We need 3,000 rear housings a year for a servo motor, each holding the rear bearing and enclosing the feedback parts against coolant at about 110 °C. Measured backwards from the joint with the 115 mm square motor housing (106 H7 register 6 mm deep, M5 threads at ±51.2 across and ±33 up), a 17 x 40 x 12 bearing (120 N) lies at 0 to 12 mm and slides against a 2 mm wave washer, a 64 mm tachometer stator lies at 26 to 34 mm, and a lid with a 105.9 mm spigot 4.5 mm long closes the end at 79.5 mm with four M4 screws on a 97 mm circle. Three stator clamps and three board pillars, all M3, alternate on a 74 mm circle, and a connector with a 26 mm flange and M2.5 screws 19.8 mm apart sits 24 mm back, leaning 27 degrees from the top, to the right seen from behind.

Bearing seat, tachometer seat and chamber belong in one piece, so that the stator stays concentric with the shaft. I die cast it in A380 and turn the seats from both sides.

The bearing bore is 40 G6, drawn at 40.02 mm, so the outer ring slides as the housing outgrows the shaft. Its floor lies at 14 mm, which leaves the washer its 2 mm.

The stator seat is 64.1 mm across and ends at 32 mm. The stack therefore stands 2 mm proud, so each clamp can press on it with one end while the other stands on the casting. A cross hole for the stator's pin is drilled through the connector's own hole, which saves an opening.

The cup tapers for draft, and its thinnest wall is 2.3 mm, round the lid's register. The plate at the joint is 3.5 mm thick, and 6 mm on the two sides that take the screws. A short cast ridge runs back beside one of them.

The model, in CadQuery:

```python
"""Rear housing. Die-cast cup with the rear bearing seat and the feedback chamber.

z = 0 is the joint face and +z points forward into the motor housing, so distances measured backwards are negative; y is up.
Names that end in _X are stations from the motor's front mounting face, where the joint lies at -238.
"""

from math import cos, radians, sin, tan
import cadquery as cq

FRAME = 115
STOCK = 0.5  # on the machined faces of the castings
DRAFT = 1
LEAD_IN = 0.5
TAP_DRILL = {2.5: 2.05, 3: 2.5, 4: 3.3, 5: 4.2, 6: 5}
CLEARANCE = {2.5: 2.9, 3: 3.4, 4: 4.5, 5: 5.5}
PITCH = {2.5: 0.45, 3: 0.5, 4: 0.7, 5: 0.8, 6: 1}
REGISTER_D = 106
SPIGOT_D, SPIGOT_L, SPIGOT_BORE = 105.98, 5.5, 98.5  # h7 in H7: the spigots of the end shields centre the rotor
O_GROOVE_D, O_GROOVE_W, O_GROOVE_AT = 103.7, 2.15, 1.2
FLANGE_T = 10
TIE_Y, TIE_Z = 51.2, 33  # the M5 screws of both end shields
HOUSING_L = 228
JOINT_X = -FLANGE_T - HOUSING_L
HOLLOW_AT, HOLLOW_R = 37.3, 9
LAMINATION_T = 0.5
REAR_BEARING = (17, 40, 12)  # 6203
CUP_L, CUP_D, CUP_END_D = 79.5, 112.2, 110.6
PLATE_RIM_T, EAR_T = 3.5, 6
CUP_BORE, CUP_END_BORE, WALL_T = 101.8, 104.8, 4
REAR_BOSS_D, REAR_BOSS_H, REAR_BOSS_L, REAR_HOLE = 48, 2, 17, 20
WAVE_WASHER = (33, 39.1, 2)  # bore, outside, fitted height
COVER_CIRCLE, COVER_BOSS_D, COVER_ANGLE, COVER_THREAD = 97, 7.5, 75, 9
FEEDBACK_ANGLE, FEEDBACK_X = 117, -262
SEAT_AT, SEAT_FROM, SEAT_TO = 52, -7, -38
PAD_AT, PAD_TO = 47, -41
RIDGE_ANGLE, RIDGE_AT, RIDGE_SLOPE = 158, 60, 30  # a cast ridge of two faces backs the plate's ear beside its screw
RIDGE_L, RIDGE_NOSE_R = 32, 13  # straight from the plate, then its nose curves down into the cup
COVER_SPIGOT_L = 4.5
TACHO_D = 64
TACHO_X = -264
TACHO_LAMINATIONS = 16
TACHO_L = LAMINATION_T * TACHO_LAMINATIONS
TACHO_SEAT_D, TACHO_SHOULDER_D, TACHO_RING_D = 64.1, 60.5, 70
TACHO_PIN = (3, 5)
TACHO_PIN_X = -267
SENSOR_CIRCLE, SENSOR_BOSS_D, SENSOR_THREAD = 74, 7, 7
TACHO_PROUD = 2  # the stack stands out of its seat; each clamp stands on a heel as high, so it presses whatever the sheets' tolerance
SENSOR_X = TACHO_X - TACHO_L + TACHO_PROUD
CLAMP_ANGLES = [FEEDBACK_ANGLE - 30 + 120 * k for k in range(3)]
PILLAR_ANGLES = [FEEDBACK_ANGLE + 30 + 120 * k for k in range(3)]
SIGNAL_HOLES = 19.8
SIGNAL_HOLE = 19


def polar(r, angle):
    return (r * cos(radians(angle)), r * sin(radians(angle)))


def turned_by(points, angle):
    c, s = cos(radians(angle)), sin(radians(angle))
    return [(p[0] * c - p[1] * s, p[0] * s + p[1] * c, *p[2:]) for p in points]


def outline(points, plane="XY"):
    """A closed wire through corners (u, v) or (u, v, radius)."""
    wire = cq.Workplane(plane)
    for k, (u, v, *rounding) in enumerate(points):
        go = wire.lineTo if k else wire.moveTo
        if not rounding:
            wire = go(u, v)
            continue
        radius = rounding[0]
        corner = cq.Vector(u, v)
        back, ahead = [(cq.Vector(*p[:2]) - corner).normalized() for p in (points[k - 1], points[(k + 1) % len(points)])]
        half = back.getAngle(ahead) / 2
        start = corner + back * (radius / tan(half))
        middle = corner + (back + ahead).normalized() * (radius / sin(half) - radius)
        end = corner + ahead * (radius / tan(half))
        wire = go(start.x, start.y).threePointArc((middle.x, middle.y), (end.x, end.y))
    return wire.close()


def turned(points):
    """A turned shape through corners (radius, z)."""
    return outline(points, "XZ").revolve(360, (0, 0, 0), (0, 1, 0))


def drill_depth(size, thread):
    return thread + 2 * PITCH[size]


def tapped(size, thread):
    """A tapped blind hole that runs from z = 0 to +z."""
    core, drilled = TAP_DRILL[size] / 2, drill_depth(size, thread)
    return turned([(0, 0), (size / 2, 0), (size / 2, thread), (core, thread), (core, drilled), (0, drilled + core / tan(radians(70)))])


def spigot_outline(length, d=SPIGOT_D):
    """Corners of a spigot with its O-ring groove, from its root at z = 0 to its tip."""
    r, g = d / 2, O_GROOVE_D / 2
    return [(r, 0), (r, O_GROOVE_AT), (g, O_GROOVE_AT), (g, O_GROOVE_AT + O_GROOVE_W), (r, O_GROOVE_AT + O_GROOVE_W), (r, length - LEAD_IN), (r - LEAD_IN, length)]


def frame_outline():
    """The square of the frame with its hollowed corners."""
    h = FRAME / 2
    quarter = [(h, HOLLOW_AT, 0.8), (HOLLOW_AT, HOLLOW_AT, HOLLOW_R), (HOLLOW_AT, h, 0.8)]
    return [p for k in range(4) for p in turned_by(quarter, 90 * k)]


COVER_HOLES = [polar(COVER_CIRCLE / 2, COVER_ANGLE + 90 * k) for k in range(4)]
SENSOR_HOLES = [polar(SENSOR_CIRCLE / 2, a) for a in CLAMP_ANGLES + PILLAR_ANGLES]
REAR_BORE = REAR_BEARING[1] + 0.02  # the outer ring slides in it
REAR_FLOOR = -REAR_BEARING[2] - WAVE_WASHER[2]
TACHO_SHOULDER, SENSOR_FACE, COVER_SEAT = TACHO_X - JOINT_X, SENSOR_X - JOINT_X, COVER_SPIGOT_L - CUP_L
SEAT = cq.Plane(origin=(*polar(SEAT_AT, FEEDBACK_ANGLE), FEEDBACK_X - JOINT_X), xDir=(0, 0, 1), normal=(*polar(1, FEEDBACK_ANGLE), 0))


def rear_casting():
    end, ring_end, tip = -CUP_L - STOCK, SENSOR_FACE - STOCK, SPIGOT_L + STOCK
    casting = turned([(REAR_HOLE / 2 - STOCK, -REAR_BOSS_L), (REAR_BOSS_D / 2, -REAR_BOSS_L, 1.5), (REAR_BOSS_D / 2 + 0.6, -WALL_T, 1.5),
                      (TACHO_SHOULDER_D / 2 - 0.3, -WALL_T, 1.5), (TACHO_SHOULDER_D / 2 + 0.5, TACHO_SHOULDER - STOCK), (TACHO_D / 2 - 0.7, TACHO_SHOULDER - STOCK), (TACHO_D / 2 - 0.3, ring_end),
                      (TACHO_RING_D / 2, ring_end), (TACHO_RING_D / 2 + 0.9, -WALL_T, 1.5), (CUP_BORE / 2, -WALL_T, 1.5), (CUP_END_BORE / 2, end), (CUP_END_D / 2, end), (CUP_D / 2, STOCK),
                      (SPIGOT_D / 2 + 0.75, STOCK), (SPIGOT_D / 2 + STOCK, tip), (SPIGOT_BORE / 2, tip), (SPIGOT_BORE / 2 - 0.4, 0, 1), (REAR_BOSS_D / 2 + 0.2, 0, 1), (REAR_BOSS_D / 2, REAR_BOSS_H + STOCK),
                      (REAR_BORE / 2 - 0.35, REAR_BOSS_H + STOCK), (REAR_BORE / 2 - 1.1, REAR_FLOOR + STOCK), (REAR_HOLE / 2 - 0.3, REAR_FLOOR + STOCK)])
    inside = cq.Workplane().cylinder(2 * CUP_L, CUP_END_D / 2 - 1.5)

    # the plate that meets the housing, thicker on the two sides that take the screws
    plate = outline(frame_outline(), cq.Plane((0, 0, STOCK), (1, 0, 0), (0, 0, -1))).extrude(EAR_T + STOCK, taper=DRAFT)
    for way in (1, -1):
        plate = plate.cut(cq.Workplane(origin=(0, way * (HOLLOW_AT + 2.3 + 15), -PLATE_RIM_T)).rect(FRAME, 30).extrude(-EAR_T))
    plate = plate.cut(cq.Workplane().cylinder(4 * EAR_T, CUP_D / 2 - 1.5))
    casting = casting.union(plate)

    deep = RIDGE_AT - CUP_D / 2 + 2
    half = deep / tan(radians(RIDGE_SLOPE))
    roof = [(RIDGE_AT - deep, -half), (RIDGE_AT, 0), (RIDGE_AT - deep, half)]
    root, nose = [cq.Plane((-back * tan(radians(DRAFT)), 0, -back)) for back in (PLATE_RIM_T, RIDGE_L)]
    ridge = (
        cq.Workplane(obj=cq.Solid.makeLoft([outline(roof, root).val(), outline(roof, nose).val()], True))
        .union(outline(roof, nose).revolve(60, (RIDGE_AT - RIDGE_NOSE_R, 0, 0), (RIDGE_AT - RIDGE_NOSE_R, 1, 0)))
        .rotate((0, 0, 0), (0, 0, 1), RIDGE_ANGLE)
        .cut(inside)
    )
    casting = casting.union(ridge)

    # bosses for cover, tachometer clamps and board, and the pad behind the receptacle
    cone = cq.Solid.makeCone(SENSOR_BOSS_D / 2, SENSOR_BOSS_D / 2 - (ring_end + 2) * tan(radians(1.2)), -ring_end - 2)
    for x, y in SENSOR_HOLES:
        casting = casting.union(cq.Workplane(obj=cone.translate(cq.Vector(x, y, ring_end))))
    sections = []
    for z, grow in ((COVER_SEAT - STOCK, 0), (-2, 0.8)):
        back, front = CUP_END_BORE / 2 + 1, (COVER_CIRCLE - COVER_BOSS_D) / 2 - grow
        side, radius = COVER_BOSS_D / 2 + grow, COVER_BOSS_D / 2 - 0.5 + grow
        sections.append(outline([(back, side), (front, side, radius), (front, -side, radius), (back, -side)], cq.Plane((0, 0, z))).val())
    boss = cq.Workplane(obj=cq.Solid.makeLoft(sections, True))
    for k in range(4):
        casting = casting.union(boss.rotate((0, 0, 0), (0, 0, 1), COVER_ANGLE + 90 * k))
    pad = (
        outline([(PAD_AT - 0.9, -2), (FRAME, -2), (FRAME, PAD_TO), (PAD_AT, PAD_TO)], "XZ")
        .extrude(FRAME / 2, both=True)
        .rotate((0, 0, 0), (0, 0, 1), FEEDBACK_ANGLE)
        .intersect(inside)
    )
    return casting.union(pad)


rear = rear_casting()
rear = rear.cut(turned([(FRAME, 0), *spigot_outline(SPIGOT_L), (SPIGOT_BORE / 2 - 1, SPIGOT_L), (SPIGOT_BORE / 2 - 1, REAR_BOSS_H), (REAR_BORE / 2 + LEAD_IN, REAR_BOSS_H),
                        (REAR_BORE / 2, REAR_BOSS_H - 1), (REAR_BORE / 2, REAR_FLOOR), (REAR_HOLE / 2, REAR_FLOOR), (REAR_HOLE / 2, -REAR_BOSS_L - 1), (0, -REAR_BOSS_L - 1), (0, 10), (FRAME, 10)]))
rear = rear.cut(turned([(0, TACHO_SHOULDER), (TACHO_SEAT_D / 2, TACHO_SHOULDER), (TACHO_SEAT_D / 2, SENSOR_FACE + LEAD_IN), (TACHO_SEAT_D / 2 + LEAD_IN, SENSOR_FACE), (SENSOR_CIRCLE / 2 + 4.5, SENSOR_FACE),
                        (SENSOR_CIRCLE / 2 + 4.5, COVER_SEAT), (REGISTER_D / 2, COVER_SEAT), (REGISTER_D / 2, 1 - CUP_L), (REGISTER_D / 2 + LEAD_IN, -CUP_L), (FRAME, -CUP_L), (FRAME, -CUP_L - 2), (0, -CUP_L - 2)]))
rear = rear.cut(cq.Workplane().rarray(2 * TIE_Y, 2 * TIE_Z, 2, 2).circle(CLEARANCE[5] / 2).extrude(-EAR_T))
for holes, z, size, thread in ((COVER_HOLES, COVER_SEAT, 4, COVER_THREAD), (SENSOR_HOLES, SENSOR_FACE, 3, SENSOR_THREAD)):
    hole = tapped(size, thread)
    for x, y in holes:
        rear = rear.cut(hole.translate((x, y, z)))

# seat of the feedback receptacle
rear = (
    rear.cut(cq.Workplane(SEAT).moveTo((SEAT_FROM + SEAT_TO) / 2 - SEAT.origin.z, 0).rect(SEAT_FROM - SEAT_TO, 60).extrude(10))
    .cut(cq.Workplane(SEAT).circle(SIGNAL_HOLE / 2).extrude(-7))
    .cut(cq.Workplane(SEAT).rarray(SIGNAL_HOLES, SIGNAL_HOLES, 2, 2).circle(1.25).extrude(-7))
    # drilled through the receptacle's hole
    .cut(cq.Workplane(SEAT).workplane(offset=TACHO_D / 2 - SEAT_AT - 1).moveTo(TACHO_PIN_X - FEEDBACK_X, 0).circle(TACHO_PIN[0] / 2).extrude(TACHO_PIN[1] + 1))
)

result = rear
```
